The removable back of an indoor cabinet, one each for 1,500 a year, closes an opening of 404 x 756 mm and lets air into three fans. It seats on lips 14 mm wide at both sides and 12 mm at the top, but on none at the bottom, where two runners with 337 mm between them end 6 mm before it; screw pilots lie 9 mm from the side edges, 113 and 339 mm above and below the opening's middle. Seen from behind, the fan ducts, 115 mm in bore, are centred 35 mm left of the middle at heights +137, -73 and -283 mm, each with a soft seal of 135 mm outside diameter and a frame screwed at the corners of an upright 105 mm square, and each inlet needs a bought finger guard with four eyes on a 105 mm square.

Nothing loads this panel but its own 1.6 kg or so, the finger guards and the soft seals, so 0.76 mm DC01 is enough. It is 401 x 753 mm, which leaves 1.5 mm all round, save 4 mm at the two bottom corners, which are cut back by 2.5 mm to clear the bend.

Three edges lie on lips. The bottom edge lies on nothing and would flap, so it is folded inward by 12 mm. That fold would strike the runners' ends, so it is only 334 mm wide and passes between them with 1.5 mm at each side.

The air holes match the ducts at 115 mm. I turn each guard's four 4.5 mm holes by 45°, so that they lie above, below and beside the duct. There they miss the fan's own corner screws, and at 74 mm from the middle they also stay outside the seal. Eight 5 mm holes pass the 4.2 mm screws with room for scatter. All of it is one laser-cut blank with one bend.

The part in OpenSCAD (millimetres):

```openscad
// Rear panel. Its outer face is z = 0, y is up; the bottom edge is folded in between the lowest runners, and a round hole lets air in to each fan.

$fn = 96;

STOUT = 1.52;
TAPPING_CLEAR = 5;
CLEAR_4 = 4.5;
FAN_MAINS_P = 105;  // pitch of the four screw holes
FAN_MAINS_BORE = 115;  // air duct's inner diameter
WIDTH = 460;
BODY_Z = 90;
BODY_H = 824;
// the frame beside, under and over the opening
STILE = 28;
SILL = 40;
HEAD = 28;
TOP_FLANGE = 40;
OPENING_W = WIDTH - 2 * STILE;
OPENING_H = BODY_H - SILL - HEAD;
OPENING_Z = BODY_Z + SILL + OPENING_H / 2;
UPRIGHT_X = WIDTH / 2 - TOP_FLANGE;
PANEL_T = 0.76;  // 22 gauge
PANEL_GAP = 1.5;
PANEL_FOLD = 12;
PANEL_NOTCH = 2.5;
PANEL_H = OPENING_H - 2 * PANEL_GAP;
PANEL_ROWS = [-339, -113, 113, 339];  // screws, from the opening's middle
REAR_SCREW = 9;
SHELF_Z = [580, 370, 160];  // heights above the floor of the three shelves that carry the fans
RUNNER_W = 20;
// a fan's middle: sideways from the cabinet's middle, and above its shelf
FAN_X = 35;
FAN_Z = 65;
SIDES = [-1, 1];

half = PANEL_H / 2;
eps = 0.1;

function arc(centre, r, from, to, steps = 24) =
    [for (i = [0 : steps]) let (a = from + (to - from) * i / steps) centre + r * [cos(a), sin(a)]];

// Section of the sheet, y to the right and z up; the bend's inner radius is the sheet's thickness.
module folded(t) {
    bend = [-half + 2 * t, -2 * t];
    polygon(concat(
        [[half, 0]],
        arc(bend, 2 * t, 90, 180),
        [[-half, -PANEL_FOLD], [-half + t, -PANEL_FOLD]],
        arc(bend, t, 180, 90),
        [[half, -t]]
    ));
}

module hole(d) {
    translate([0, 0, -PANEL_T - eps])
        cylinder(d = d, h = PANEL_T + 2 * eps);
}

module inlet() {
    hole(FAN_MAINS_BORE, $fn = 192);
    for (i = SIDES, j = SIDES)
        translate([i * FAN_MAINS_P / 2, j * FAN_MAINS_P / 2, 0])
            hole(CLEAR_4);
}

module panel() {
    difference() {
        union() {
            rotate([90, 0, 90])
                linear_extrude(height = 2 * (UPRIGHT_X - STOUT - RUNNER_W - PANEL_GAP), center = true)
                    folded(PANEL_T);
            translate([-OPENING_W / 2 + PANEL_GAP, -half + PANEL_NOTCH, -PANEL_T])
                cube([OPENING_W - 2 * PANEL_GAP, PANEL_H - PANEL_NOTCH, PANEL_T]);
        }
        for (s = SIDES, y = PANEL_ROWS)
            translate([s * (OPENING_W / 2 - REAR_SCREW), y, 0])
                hole(TAPPING_CLEAR);
        // turned, so that their screws clear the fan
        for (z = SHELF_Z)
            translate([-FAN_X, z + FAN_Z - OPENING_Z, 0])
                rotate([0, 0, 45])
                    inlet();
    }
}

panel();
```
